Two gear motors lie side by side in open cradles in a small walking robot, and one part must hold both down. With the drive axis at x = 0, z = 0, each gearbox fills y = 20 to 38.8 mm on its side and x = -11.3 to 26.3, with its top at z = 11.25. The strap round the motor behind it runs on to x = 53, 5.4 mm wide about y = 29.4, with its top at 10.9. Each gearbox's front corners are rounded to 5 mm, so its flat top starts at x = -6.3; its rear support in the cradle ends at x = 23.

A circuit board lies between them, top at z = 8, over two towers for 2.6 mm screws at x = 9, y = ±14.4. The body above leaves room to z = 13.65 between x = 2.5 and 15.5, and to z = 14 outboard of y = 24.4. A stalled motor twists in its cradle with 0.265 N m. We build 10,000 robots a year.

Height is the tight limit: 2.4 mm between gearbox and body. A flat bridge 2.2 mm thick fits, and glass-filled nylon gives it stiffness at that thickness. It is moulded flat, with a simple parting at its top face. The 2.2 mm edges of bridge and rails have 1 degree of draft and narrow downward from that face, by 0.04 mm a side; square edges would drag along the mould as the part is pushed out.

The bridge is 12 mm wide and carries a rail 58 x 11 mm along each motor. The long rails keep the twisting forces low: between the front of the gearbox's flat top and its rear support there are about 29 mm, so 0.265 N m becomes 9 N. That bends the bridge to about 11 MPa beside its screw boss and, 15 mm off its middle, twists it to about 8 MPa.

The motor straps lie 0.35 mm lower than the gearboxes, so a small pad under each rail reaches down to them. Two 8.4 mm bosses stand on the circuit board, and the same two screws hold board and clamp. Their heads sink into the bosses, clear of the body above.

CAD program (OpenSCAD, mm):

```openscad
// A bridge with a rail along each gear motor, screwed down through the main board.
//
// Here x = 0 is the line of the two screws, 9 mm behind the drive axis; y and z are the brief's.

$fn = 96;
eps = 0.01;

DRAFT = 1.0;
CLEAR_26 = 2.9;
SINK_26 = 5.4;
BAY_FLOOR = 16;
BLOCK_BOARD_Z = 3;
HEADER_BAR = 2.5;
SOCKET_H = 8.5;
MOTOR_Y = 20;
MOTOR_W = 22.5;
MOTOR_T = 18.8;
BOARD_TOP = BAY_FLOOR + BLOCK_BOARD_Z - HEADER_BAR - SOCKET_H;
CLAMP_Y = 14.4;
CLAMP_W = 12;
CLAMP_T = 2.2;
CLAMP_RAIL_X = 10;
CLAMP_RAIL = [58, 11];

top = MOTOR_W / 2 + CLAMP_T;
places = [for (s = [-1, 1]) [0, s * CLAMP_Y]];

// Posts or core pins of diameter d at low, tapering by angle toward high.
module rounds(places, d, low, high, angle = 0.7) {
    h = abs(high - low);
    for (p = places)
        translate([p[0], p[1], low])
            mirror([0, 0, high < low ? 1 : 0])
                cylinder(h = h, r1 = d / 2, r2 = d / 2 - h * tan(angle));
}

// A rib, pad or pocket on that rectangle at low, tapering by angle toward high.
module bar(x0, x1, y0, y1, low, high, angle = 0.7, corner = 0) {
    w = abs(x1 - x0);
    l = abs(y1 - y0);
    h = abs(high - low);
    inset = h * tan(angle);
    translate([(x0 + x1) / 2, (y0 + y1) / 2, low])
        mirror([0, 0, high < low ? 1 : 0])
            if (corner > 0)
                hull()
                    for (x = [-1, 1], y = [-1, 1])
                        translate([x * (w / 2 - corner), y * (l / 2 - corner), 0])
                            cylinder(h = h, r1 = corner, r2 = corner - inset);
            else
                linear_extrude(height = h, scale = [1 - 2 * inset / w, 1 - 2 * inset / l])
                    square([w, l], center = true);
}

// The bridge and its two rails.
module plate() {
    end = MOTOR_Y + MOTOR_T / 2;
    rail_y = MOTOR_Y + MOTOR_T - 8;
    // the mould parts at the top face
    bar(-CLAMP_W / 2, CLAMP_W / 2, -end, end, top, MOTOR_W / 2, DRAFT);
    for (s = [-1, 1])
        bar(CLAMP_RAIL_X - CLAMP_RAIL[0] / 2, CLAMP_RAIL_X + CLAMP_RAIL[0] / 2,
            s * rail_y - CLAMP_RAIL[1] / 2, s * rail_y + CLAMP_RAIL[1] / 2,
            top, MOTOR_W / 2, DRAFT, corner = 2);
}

module motor_clamp() {
    difference() {
        union() {
            plate();
            for (s = [-1, 1])  // pads on the motors' straps
                bar(27, 37, s * (MOTOR_Y + 7), s * (MOTOR_Y + 12), MOTOR_W / 2 + eps, 10.9);
            rounds(places, 8.4, MOTOR_W / 2 + eps, BOARD_TOP, DRAFT);
        }
        rounds(places, SINK_26, BOARD_TOP + 1.5, top + eps, -DRAFT);
        rounds(places, CLEAR_26, BOARD_TOP - 1, top + 1, 0);
    }
}

motor_clamp();
```
